As the wearer of a walking exoskeleton rises, the shin pushes forward against a padded support, and this part ties that support back to the machine's calf. The datum is the midpoint between two M5 threads, 51 mm apart on a horizontal line in the calf's flat inner face. The support's cross piece, 12 mm long in the direction of the arm, slides onto this part and is centred 95 mm forward of the datum and 16 mm below it. It must also set 8 mm nearer and 8 mm further. A sprung 4 mm pin in the cross piece locks it, entering 3.5 mm from below on both legs. The shin's 600 N acts forward, 69.5 mm to the side of the part's middle plane. Make 240 a year, to one pattern for both legs.

The load does not pull straight: 600 N at 69.5 mm is 42 N m, which bends the arm flatwise all along its length. The arm is 8 mm thick and 20 mm high. With the latch holes taken out, its section modulus is about 198 mm³, so the stress is about 215 MPa with the pull included. Aluminium 7075-T6 yields at 503 MPa; 6061-T6, at about 276, would have little left.

The foot is 68 mm long and 24 mm high round two 5.5 mm holes. From there the arm drops 16 mm through wide radii to its straight front, which ends 109 mm from the datum, flush with the cross piece at its furthest setting.

Three latch holes at 87, 95 and 103 mm give the settings. They are 4.2 mm wide and 5 mm deep, so the pin never bottoms. They are drilled into both edges, so the cross piece latches either way up. The arm's two faces are alike, so one arm serves either leg, with its other face against the calf.

It is milled from flat bar and hard anodised, because the cross piece slides on it.

The model, in OpenSCAD:

```openscad
/* Bracket arm. Reaches forward from the calf's inner face; its holes set the depth of the shin pad, and latch the cross piece either way up.
x is forward and y up. The origin is in the middle of the thickness, 16 below the midpoint between the two mounting holes. */

$fn = 96;
eps = 0.01;

CLEAR_5 = 5.5;
GUIDE_WALLS = [-25.5, 25.5];
GUIDE_MOUNT_Y = -72;
BRACKET_Y = -88;
ARM_T = 8;
ARM_TIP = 20;
ARM_END = 109;
RING_Y = 95;
LATCH_HOLES = [for (step = [-8, 0, 8]) RING_Y + step];
LATCH_D = 4.2;
LATCH_DEPTH = 5;

y = GUIDE_MOUNT_Y - BRACKET_Y;
h = ARM_TIP / 2;

// The arc that rounds the corner b between its neighbours a and c.
function arc(a, b, c, r) =
    let (
        u = (b - a) / norm(b - a),
        v = (c - b) / norm(c - b),
        heading = atan2(u.y, u.x),
        bend = atan2(cross(u, v), u * v),
        side = sign(bend) * r,
        start = b - r * tan(abs(bend) / 2) * u,
        centre = start + side * [-u.y, u.x],
        n = ceil($fn * abs(bend) / 360)
    )
    [for (i = [0 : n])
        let (to = heading + bend * i / n)
        centre + side * [sin(to), -cos(to)]];

// A face inside corners [x, y, radius].
module outline(corners) {
    n = len(corners);
    xy = [for (c = corners) [c.x, c.y]];
    polygon([for (i = [0 : n - 1])
        each arc(xy[(i + n - 1) % n], xy[i], xy[(i + 1) % n], corners[i][2])]);
}

difference() {
    linear_extrude(ARM_T, center = true)
        outline([
            [-34, y - 14, 6],
            [20, y - 14, 20],
            [44, -h, 20],
            [ARM_END, -h, 2],
            [ARM_END, h, 2],
            [62, h, 15],
            [34, y + 10, 10],
            [-34, y + 10, 6]
        ]);

    for (x = GUIDE_WALLS)
        translate([x, y, 0])
            cylinder(d = CLEAR_5, h = 2 * ARM_T, center = true);

    for (x = LATCH_HOLES, way = [-1, 1])
        translate([x, way * (h - LATCH_DEPTH), 0])
            rotate([-way * 90, 0, 0])
                cylinder(d = LATCH_D, h = LATCH_DEPTH + eps);
}
```
